The plate that carries the camera along a slider. Datum: its centre and underside, x along the rail, y toward the belt, z up.

From below:
- four roller carriers on a 64 square, each with an M4 screw reaching z = 5.6;
- a belt block, 35 long, against the underside and against an edge at y = 43, with M3 screws at (±9, 39.5) reaching z = 4.5;
- a lock block, 22 x 14 with corners of 2, centred at (0, -36), its top at z = 0.5, with M3 screws at (±6, -36) reaching z = 4.5. It drags with up to 90 N along x.

At the centre a 1/4-20 stud ends at z = 13.5; camera heads need 5 to 6 mm of it. A 3/8-16 adapter, 7 long, ends level with it.

On top: a 10 x 6 bubble level at (0, 32), and accessory threads on a 35 x 64 rectangle, 3/8-16 and 1/4-20 on opposite diagonals.

Payload 3 kg. The end plates are 598 apart and travel must reach 500. Make 1,500 yearly.

Everything on the carriage meets at this plate, so it is milled from 6061. The outline and all through holes come from the top in one set-up, which keeps the roller square true; the underside follows.

At 8 mm thick it leaves 5.5 of the stud for the camera. The stud screws into the plate, and a recess 1.5 deep takes the adapter's lower end. The M4 and accessory threads go right through. The M3 threads are blind, drilled 6.1, so 1.9 of metal closes them at the top.

The plate is 86 square, which gives 598 - 86 = 512 of travel. Its corners have a radius of 11 round the roller screws. Between them the ends are waisted to 76, so the corners meet the end plates first.

The lock block sits in a seat 0.5 deep with 0.2 of play. The tightened screws take the drag along the rail; the seat's sides stand clear and catch the block only if it slips by that 0.2. The seat is open at the edge, so it doesn't hold an outward push; the screws do.

The model, in OpenSCAD:

```openscad
// Carriage plate.

$fn = 96;

M3 = [3, 0.5, 2.5, 3.4];
M4 = [4, 0.7, 3.3, 4.5];
UNC_QUARTER = [6.35, 1.27, 5.1, 6.6];  // 1/4-20 UNC tripod thread, ISO 1222
UNC_THREE_EIGHTHS = [9.525, 1.5875, 8, 10];  // 3/8-16 UNC tripod thread, ISO 1222
LEAD_IN = 0.3;
EDGE_BREAK = 0.4;
SEAT_PLAY = 0.2;
CARRIAGE_SIZE = 86;
CARRIAGE_THICK = 8;
CARRIAGE_WAIST = 76;
ROLLER_PITCH = 64;
ACCESSORY_PITCH = 35;
LEVEL_D = 10;
LEVEL_HEIGHT = 6;
LEVEL_PLAY = 0.1;
ADAPTER_SEAT_D = 11.5;
ADAPTER_SEAT_DEPTH = 1.5;
BLIND_M3_DEPTH = 5.3;
TONGUE_SCREW_X = 9;
TONGUE_SCREW_Y = 39.5;
LOCK_WIDTH = 22;
LOCK_DEPTH = 14;
LOCK_R = 2;
LOCK_SCREW_X = 6;
LOCK_SEAT = 0.5;
LOCK_Y = (LOCK_DEPTH - CARRIAGE_SIZE) / 2;
ARC_STEPS = 48;
eps = 0.01;

// Holes have their mouth at z = 0 and go down.
module plain_hole(d, depth) {
    translate([0, 0, -depth])
        cylinder(d = d, h = depth + eps);
}

module countersink(d, depth) {
    translate([0, 0, -depth])
        cylinder(r1 = d / 2 - depth, r2 = d / 2 + eps, h = depth + eps);
}

// Hole with a lead-in chamfer.
module led_hole(d, depth) {
    plain_hole(d, depth);
    countersink(d + 2 * LEAD_IN, 2 * LEAD_IN);
}

// How deep the tap drill goes under a blind thread.
function pilot_depth(thread, depth) = depth + 1.6 * thread[1];

module blind_thread(thread, depth) {
    led_hole(thread[0], depth);
    plain_hole(thread[2], pilot_depth(thread, depth));
}

// Turns a hole to go up from a mouth in the underside.
module from_below(place, z = 0) {
    translate([place[0], place[1], z])
        mirror([0, 0, 1])
            children();
}

function arc(centre, r, from, to) = [
    for (i = [0 : ARC_STEPS])
        let (a = from + (to - from) * i / ARC_STEPS)
            centre + r * [cos(a), sin(a)]
];

// The outline, moved inwards by inset.
function carriage_outline(inset = 0) =
    let (
        half = CARRIAGE_SIZE / 2,
        c = ROLLER_PITCH / 2,
        corner = half - c,
        waist = CARRIAGE_WAIST / 2 - c,
        waist_r = (pow(waist, 2) + pow(c, 2) - pow(corner, 2)) / (2 * (corner - waist)),
        lean = asin(c / (waist_r + corner)),
        waist_arc = arc([CARRIAGE_WAIST / 2 + waist_r, 0], waist_r + inset, 180 + lean, 180 - lean),
        side = concat(
            arc([c, -c], corner - inset, -90, lean),
            [for (i = [1 : ARC_STEPS - 1]) waist_arc[i]],
            arc([c, c], corner - inset, -lean, 90)
        )
    )
    concat(side, [for (p = side) -p]);

// The plate with its outer edges chamfered at top and bottom.
module carriage_body() {
    outer = carriage_outline();
    inner = carriage_outline(EDGE_BREAK);
    n = len(outer);
    polyhedron(
        points = concat(
            [for (p = inner) [p[0], p[1], 0]],
            [for (p = outer) [p[0], p[1], EDGE_BREAK]],
            [for (p = outer) [p[0], p[1], CARRIAGE_THICK - EDGE_BREAK]],
            [for (p = inner) [p[0], p[1], CARRIAGE_THICK]]
        ),
        faces = concat(
            [[for (i = [0 : n - 1]) i]],
            [[for (i = [0 : n - 1]) 4 * n - 1 - i]],
            [for (k = [0 : 2], i = [0 : n - 1])
                [k * n + i, (k + 1) * n + i, (k + 1) * n + (i + 1) % n]],
            [for (k = [0 : 2], i = [0 : n - 1])
                [k * n + i, (k + 1) * n + (i + 1) % n, k * n + (i + 1) % n]]
        )
    );
}

module lock_seat() {
    translate([0, -CARRIAGE_SIZE / 2])
        offset(r = LOCK_R + SEAT_PLAY)
            square([LOCK_WIDTH - 2 * LOCK_R, 2 * (LOCK_DEPTH - LOCK_R)
                    - 2 * SEAT_PLAY + 2 * SEAT_PLAY], center = true);
}

ROLLER_PLACES = [for (y = [-1, 1], x = [-1, 1]) [x * ROLLER_PITCH / 2, y * ROLLER_PITCH / 2]];
CARRIAGE_THREADS = [
    [M4, ROLLER_PLACES],
    [UNC_QUARTER, [for (s = [-1, 1]) [-s * ACCESSORY_PITCH / 2, s * ROLLER_PITCH / 2]]],
    [UNC_THREE_EIGHTHS, [for (s = [-1, 1]) [s * ACCESSORY_PITCH / 2, s * ROLLER_PITCH / 2]]],
];
LEVEL_PLACE = [0, ROLLER_PITCH / 2];
TONGUE_SCREWS = [for (s = [-1, 1]) [s * TONGUE_SCREW_X, TONGUE_SCREW_Y]];
LOCK_SCREWS = [for (s = [-1, 1]) [s * LOCK_SCREW_X, LOCK_Y]];

difference() {
    carriage_body();

    for (group = CARRIAGE_THREADS, place = group[1]) {
        d = group[0][0];
        translate([place[0], place[1], CARRIAGE_THICK])
            led_hole(d, CARRIAGE_THICK + eps);
        from_below(place)
            countersink(d + 2 * LEAD_IN, 2 * LEAD_IN);
    }

    from_below([0, 0])
        led_hole(UNC_QUARTER[0], CARRIAGE_THICK + eps);
    translate([0, 0, CARRIAGE_THICK])
        led_hole(ADAPTER_SEAT_D, ADAPTER_SEAT_DEPTH);
    translate([LEVEL_PLACE[0], LEVEL_PLACE[1], CARRIAGE_THICK])
        led_hole(LEVEL_D + LEVEL_PLAY, LEVEL_HEIGHT);

    translate([0, 0, -eps])
        linear_extrude(LOCK_SEAT + eps)
            lock_seat();

    for (place = TONGUE_SCREWS)
        from_below(place)
            blind_thread(M3, BLIND_M3_DEPTH);
    for (place = LOCK_SCREWS)
        from_below(place, LOCK_SEAT)
            blind_thread(M3, BLIND_M3_DEPTH - LOCK_SEAT);
}
```
